A robot's main bearing needs a ring that clamps its outer race, holds the oil seal above it and anchors the end stop. Take the top of the outer race as zero. The race is 240 mm outside, 180 inside and 28 high; the iron neck under it, 250 mm across, ends at -24. Ten M8 screws pass through the race on a 222 mm circle, the first at -18° from the front. The seal, 176 × 196 × 10 mm, runs on a track from +12 to +28, and the turret turns above +28. The stop's foot is a sector 14 mm thick, from 102 to 122 mm radius and 26° to each side of the front, held by the two front screws; a crash pushes the post on it sideways with up to 30 kN, some 42 mm above zero. The bearing is greased from the back. Yearly need: 2,000.

Everything here is round except the stop's seat, so the ring is turned from 6061-T6 and then milled.

A skirt with a 240.16 mm bore drops over the race and centres the seal on it. It ends 1 mm above the neck, so the clamp force goes into the bearing. The flange is 16 mm thick, with the screw heads sunk 9 mm and 7 mm of metal beneath them. A 196 mm bore takes the seal, and the ring stops at +24, 4 mm below the turret.

The stop's foot lies in a 14 mm deep pocket with 0.04 mm of play. Its end flank bears on about 11.6 × 14 mm, so 30 kN makes some 185 MPa, under the alloy's yield. The ring shares this push among all ten screws, 3 kN each, but the front two have more to hold. The foot's slanted flank wedges it outward with 30 × tan 26° = 15 kN before friction, most of it on the nearer screw. The blow also lands 33 mm above the flank's middle and tips the foot with 990 N m, which pulls the farther screw, 83 mm from the foot's end, with about 12 kN. An M8 screw of class 8.8 bears some 17 kN in shear and 29 kN in tension, so both hold.

An M6 nipple thread at the back leads through a 4 mm drilling into the room under the seal, from where grease reaches the rollers. The ring is tumbled and painted, with its bores, the face on the race, the pocket, the screw seats and the nipple thread masked: paint would use up the pocket's play and let the screws slacken.

The model, in OpenSCAD:

```openscad
// J1 retainer.

$fn = 96;
eps = 0.01;

CLEAR_M8 = 9;  // ISO 273
LEAD_IN = 0.5;
PLAY = 0.04;
DRILL_POINT = 140;
J1_BEARING_D = 240;
J1_SEAL_D = 196;
J1_OUTER_CIRCLE = 222;
J1_OUTER_COUNT = 10;
J1_OUTER_FIRST = -18;
NECK_D = 250;

RETAINER_D = 244;
RETAINER_T = 16;
RETAINER_SEAT = 7;
RETAINER_BORE = J1_BEARING_D + 0.16;
// diameter, z, chamfer
J1_RETAINER = [
    [RETAINER_BORE, -23, LEAD_IN], [NECK_D - 2, -23, LEAD_IN],
    [NECK_D - 2, 2, 1], [RETAINER_D, 2],
    [RETAINER_D, RETAINER_T, 1.5], [203, RETAINER_T],
    [203, 24, 1], [J1_SEAL_D, 24, LEAD_IN],
    [J1_SEAL_D, 13], [186, 13], [186, 0], [RETAINER_BORE, 0]
];
J1_STOP_T = 14;
J1_STOP_SPAN = 26;

function polar(r, angle, at = [0, 0]) = at + r * [cos(angle), sin(angle)];

function unit(v) = v / norm(v);

// The points (radius, z) of a turned profile that is given as (diameter, z, chamfer).
function chamfered(profile) =
    let (n = len(profile), points = [for (p = profile) [p[0] / 2, p[1]]])
    [for (k = [0 : n - 1])
        let (here = points[k], c = len(profile[k]) > 2 ? profile[k][2] : 0)
        each c > 0
            ? [for (q = [points[(k + n - 1) % n], points[(k + 1) % n]]) here + unit(q - here) * c]
            : [here]];

module turned(profile) {
    rotate_extrude($fn = 360) polygon(chamfered(profile));
}

// A drill that starts at the origin and goes up, with its point beyond the depth.
module drill(d, depth) {
    rotate_extrude()
        polygon([[0, 0], [d / 2, 0], [d / 2, depth],
                 [0, depth + d / 2 * tan(90 - DRILL_POINT / 2)]]);
}

module spots(first, last) {
    for (k = [first : last])
        rotate(J1_OUTER_FIRST + 360 * k / J1_OUTER_COUNT)
            translate([J1_OUTER_CIRCLE / 2, 0, 0]) children();
}

module stop_sector(outside, inside = 102, play = 0) {
    corner = 4.2;
    steps = 48;
    bow = [12 / cos(J1_STOP_SPAN), 0];
    turn = 2 * J1_STOP_SPAN / steps;
    offset(r = corner + play) offset(delta = -corner)
        polygon([
            polar(inside, -J1_STOP_SPAN),
            polar(outside, -J1_STOP_SPAN),
            for (k = [0 : steps]) polar(outside - 12, -J1_STOP_SPAN + k * turn, bow),
            polar(outside, J1_STOP_SPAN),
            polar(inside, J1_STOP_SPAN),
            for (k = [0 : steps]) polar(inside - 12, J1_STOP_SPAN - k * turn, bow)
        ]);
}

module bearing_screw_hole() {
    // screw heads
    translate([0, 0, RETAINER_SEAT])
        cylinder(d = 13.5, h = RETAINER_T - RETAINER_SEAT + eps);
    // screw holes
    translate([0, 0, -1]) cylinder(d = CLEAR_M8, h = RETAINER_T + 1);
}

module grease_side() {
    translate([-RETAINER_D / 2 - 0.1, 0, RETAINER_T / 2]) rotate([0, 90, 0]) {
        // nipple thread, M6
        cylinder(d = 6, h = 9);
        drill(5, 11);
        // grease way
        drill(4, 31);
    }
}

difference() {
    turned(J1_RETAINER);

    // stop pocket
    translate([0, 0, RETAINER_T - J1_STOP_T])
        linear_extrude(J1_STOP_T + eps)
            stop_sector(NECK_D / 2 + 7, play = PLAY);

    spots(2, J1_OUTER_COUNT - 1) bearing_screw_hole();

    // stop screw holes
    spots(0, 1)
        translate([0, 0, -1])
            cylinder(d = CLEAR_M8, h = RETAINER_T - J1_STOP_T + 1 + eps);

    grease_side();
}
```
